A robot's chest opens behind a shield of about 3 N that must come off without tools. Design the support for the shield's left side, 200 a year.

Datum is the plane of the chest opening, x to the robot's left, y up. The opening's half outline is a smooth curve through (0, 95), (35, 98), (72, 102), (103, 93), (123, 66), (127, 28), (116, -20), (95, -66), (66, -107), (33, -131), (0, -137). Behind it the torso's curved inner skin, supplied as a surface, is all there is to attach to. The surface is drawn for a wall of 3.5 mm; the moulded wall varies, and is 2.7 mm at its thinnest.

The shield has a flat steel ring under its edge, 1 mm thick, from 0.6 to 16 mm inside the outline. The ring's back must lie 1.2 mm behind the datum plane. Disc magnets of 10 x 3 mm hold it, two on each side. The piece has to go in through the opening.

It joins a flat ring to a doubly curved skin, and at 200 a year a printed resin piece does that without a tool.

The inner part is a flat ledge, as wide as the ring and reaching from 1.2 to 10 mm behind the plane. The outer part laps 12 mm behind the torso's skin and copies its curve, less 1 mm for glue. Where they meet, a step follows the outline 0.6 mm outside it, which leaves the ring 1.2 mm of play.

The 1 mm for glue takes up the scatter of the moulded wall. With only 0.1 mm, a seat pressed against a wall of 2.7 mm would bring the ring at least 0.8 mm too far forward, and behind a wall of more than 3.6 mm it couldn't reach its place. With 1 mm it has room behind a wall of up to 4.5 mm, and a gauge sets its place instead of the skin. The gauge rests on the torso's outside, across the opening, and with pins in the magnet pockets it holds the ledge 1.2 mm behind the plane while a gap-filling adhesive sets, 1.8 mm thick behind the thinnest wall. The magnets go in afterwards.

Two pockets, 10.2 mm across and 3.1 deep, put the magnets at (116, 60) and (77, -80), near the middle of the ring's width. They are far apart, so the shield doesn't rock, and 5.7 mm of ledge remains behind them.

The seat covers only the side, from 92 mm below the datum to 78 above. This keeps it short enough to pass through the opening and leaves the top and bottom free for hands.

The part in FreeCAD (millimetres):

```python
"""Left shield seat."""

import math

import FreeCAD as App
import Part
from FreeCAD import Vector

WALL = 3.5
BOND = 0.1
TORSO = ((1020, 102, -102, 70, 2.3), (1100, 128, -111, 82, 2.35), (1170, 149, -116, 97, 2.4), (1230, 173, -112, 110, 2.5), (1285, 198, -102, 115, 2.55),
         (1322, 195, -88, 110, 2.45), (1345, 169, -76, 104, 2.3), (1361, 132, -65, 100, 2.1), (1377, 99, -47, 95, 2), (1394, 66, -14, 86, 2), (1404, 46, 10, 78, 2))
RIM_BOND = 0.17
SHIELD = ((0, 95), (35, 98), (72, 102), (103, 93), (123, 66), (127, 28), (116, -20), (95, -66), (66, -107), (33, -131), (0, -137))  # in the chest plane
CHEST_Y, CHEST_Z, CHEST_TILT = -80, 1237, 7
SHIELD_PLAY, RING_W, RING_T, SEAT_LAP, SEAT_DEEP, SEAT_SPAN = 0.6, 16, 1, 12, 10, (-92, 78)  # the shield lifts off magnets to open the chest
SEAT_Z = -RIM_BOND - RING_T
SEAT_GAP = 1  # to the torso's skin, for gap-filling adhesive: the moulded wall varies, so a gauge places the seat
MAGNET_D, MAGNET_T, MAGNETS = 10, 3, ((116, 60), (77, -80))


def row_at(rows, z):
    """The row at z, on curves that pass through the given rows and never overshoot them."""
    k = min(max(sum(r[0] <= z for r in rows) - 1, 0), len(rows) - 2)
    h = rows[k + 1][0] - rows[k][0]
    t, out = (z - rows[k][0]) / h, []
    for i in range(1, len(rows[0])):
        before, rate, after = ((rows[j + 1][i] - rows[j][i]) / (rows[j + 1][0] - rows[j][0]) for j in (max(k - 1, 0), k, min(k + 1, len(rows) - 2)))
        p, q = (2 * rate * other / (rate + other) if rate * other > 0 else 0 for other in (before, after))
        out.append((1 + 2 * t) * (1 - t) ** 2 * rows[k][i] + t * (1 - t) ** 2 * h * p + t * t * (3 - 2 * t) * rows[k + 1][i] + t * t * (t - 1) * h * q)
    return out


def oval(turn, fullness):
    c, s = math.cos(turn), math.sin(turn)
    r = (abs(c) ** fullness + abs(s) ** fullness) ** (-1 / fullness)
    return r * c, r * s


def skin_point(rows, z, turn):
    half, front, back, fullness = row_at(rows, z)
    u, v = oval(turn, fullness)
    return Vector(half * u, (front + back) / 2 + (back - front) / 2 * v, z)


def normal(rows, along, turn):
    across = skin_point(rows, along, turn + 1e-3) - skin_point(rows, along, turn - 1e-3)
    up = skin_point(rows, along + 0.05, turn) - skin_point(rows, along - 0.05, turn)
    return across.cross(up).normalize()


def ring(points):
    curve = Part.BSplineCurve()
    curve.interpolate(Points=points, PeriodicFlag=True, Parameters=[float(k) for k in range(len(points) + 1)])
    return Part.Wire([curve.toShape()])


def beneath(rows, z, depth):
    """The points at height z that lie so deep under the skin."""
    found = []
    for turn in (math.tau * (k / 28 + 0.25) for k in range(28)):
        level = z
        for _ in range(8 if depth else 0):
            level = min(max(z + depth * normal(rows, level, turn).z, rows[0][0]), rows[-1][0])
        p = skin_point(rows, level, turn) - normal(rows, level, turn) * depth
        found.append(Vector(p.x, p.y, z))
    return found


def body(rows, wall=0.0, sections=14):
    """A smooth upright solid through the rows, less a wall all round; its ends are cut square."""
    run = [0]
    for a, b in zip(rows, rows[1:]):
        run.append(run[-1] + math.hypot(b[0] - a[0], b[1] - a[1]))
    heights = [(s, r[0]) for s, r in zip(run, rows)]
    levels = [row_at(heights, run[-1] * k / (sections - 1))[0] for k in range(sections)]
    return Part.makeLoft([ring(beneath(rows, z, wall)) for z in levels], True, False, False, 8)


def both_sides(half):
    return [*half, *((-x, z) for x, z in half[-2:0:-1])]


def outline(half, inset=0.0, count=48):
    """Points round a symmetric outline in x, z, moved inward by inset."""
    curve = Part.BSplineCurve()
    curve.interpolate(Points=[Vector(x, z, 0) for x, z in both_sides(half)], PeriodicFlag=True)
    edge = curve.toShape()
    params = [edge.getParameterByLength(edge.Length * k / count) for k in range(count)]
    spots = [(edge.valueAt(u), edge.tangentAt(u)) for u in params]
    return [(p.x + t.y * inset, p.y - t.x * inset) for p, t in spots]


CHEST = App.Placement(Vector(0, CHEST_Y, CHEST_Z), App.Rotation(Vector(1, 0, 0), 90 - CHEST_TILT))


def shield_outline(inset):
    return Part.Face(ring([Vector(x, y, 0) for x, y in outline(SHIELD, inset)]))


def make_left_shield_seat():
    """A ledge behind the chest opening, shaped to the torso's inside."""
    low, high = SEAT_SPAN
    lap = shield_outline(-SEAT_LAP)
    seat = lap.extrude(Vector(0, 0, 40)).fuse(lap.extrude(Vector(0, 0, -40)))
    seat = seat.common(Part.makeBox(200, high - low, 60, Vector(0, low, -SEAT_DEEP)))
    seat = seat.common(body(TORSO, WALL + SEAT_GAP, 36).transformed(CHEST.inverse().toMatrix()))
    seat = seat.cut(shield_outline(RING_W).translated(Vector(0, 0, -50)).extrude(Vector(0, 0, 100)))
    seat = seat.cut(shield_outline(-SHIELD_PLAY).translated(Vector(0, 0, SEAT_Z)).extrude(Vector(0, 0, 50)))
    for x, y in MAGNETS:
        seat = seat.cut(Part.makeCylinder(MAGNET_D / 2 + BOND, MAGNET_T + BOND, Vector(x, y, SEAT_Z - MAGNET_T - BOND)))
    return seat


result = make_left_shield_seat()
Part.show(result)
```
